- Shields the rear air vents of a bench instrument from drips, splashes and dropped objects, while warm air still gets out.
- Datum: middle of the lowest vent slot, on the rear wall's outer face; z up.
- Vents: seven level slots, 80 x 6, spaced 12 apart upward.
- The wall is flat here, 2 mm aluminium 5052, and gets painted.
- It may stand out from the instrument's wall by 10 mm at most.
- No load but a careless hand. Room air of 0 to 40 °C; about 100 W goes into the instrument at most.
- 150 a year, one on each instrument.

Drips come from above and from the sides, so the hood has to be closed there and open at the bottom. It is laser-cut and bent from 1.5 mm 5052, which welds to the wall's own alloy and is coated together with it.

It is 106 mm wide and 110 mm high. Inside, it covers the slots by 11.5 mm at each side and 9.5 mm above, and it hangs 21 mm below the lowest one, so a splash would have to travel upward to get in. The side flanges and the top flange stop short of each other at the upper corners, so they fold without meeting. Left open, each corner would have a gap 3.2 mm across, where drips from above fall in beside the slots. So both corners are welded shut over the full 8 mm depth, with a piece of 3.2 mm filler rod laid in the gap, and dressed flush with the flanges, to an outside radius of 3.75 mm, before the hood is painted.

It stands out by 8 mm, within the 10 allowed. The price is air: the mouth is 103 x 6.5 = 670 mm², about a fifth of the slots' area. Whether that is enough at 40 °C has to be measured on the first instrument.

CAD program (OpenSCAD, mm):

```openscad
// Hood. The origin is the middle of its lower edge, on the wall's outer face,
// 24 below the brief's datum; y points out from the wall, z up.

$fn = 96;

THIN = 1.5;
HOOD_W = 106;
HOOD_H = 110;
HOOD_D = 8;

// A rectangle centred on the origin, with corners of the sheet's outside bend radius.
module outline(w, h) {
    offset(r = 2 * THIN)
        offset(delta = -2 * THIN)
            square([w, h], center = true);
}

// The section of a sheet bent once, with its outside corner at (x, y)
// and its ends on the axes; the inside radius is THIN.
module folded(x, y) {
    intersection() {
        square([x, y]);
        difference() {
            outline(2 * x, 2 * y);
            offset(r = -THIN) outline(2 * x, 2 * y);
        }
    }
}

// The weld that closes an upper corner, dressed flush: the flanges' section,
// turned from the top flange to the side flange.
module weld() {
    translate([HOOD_W / 2 - 2.5 * THIN, 0, HOOD_H - 2.5 * THIN])
        rotate([-90, -90, 0])
            rotate_extrude(angle = 90)
                folded(2.5 * THIN, HOOD_D);
}

union() {
    // back and sides
    linear_extrude(height = HOOD_H - 2.5 * THIN)
        union() {
            folded(HOOD_W / 2, HOOD_D);
            mirror([1, 0]) folded(HOOD_W / 2, HOOD_D);
        }

    // upper back and top
    rotate([90, 0, 90])
        linear_extrude(height = HOOD_W - 5 * THIN, center = true)
            translate([0, HOOD_H / 2])
                folded(HOOD_D, HOOD_H / 2);

    // upper corners
    weld();
    mirror([1, 0, 0]) weld();
}
```
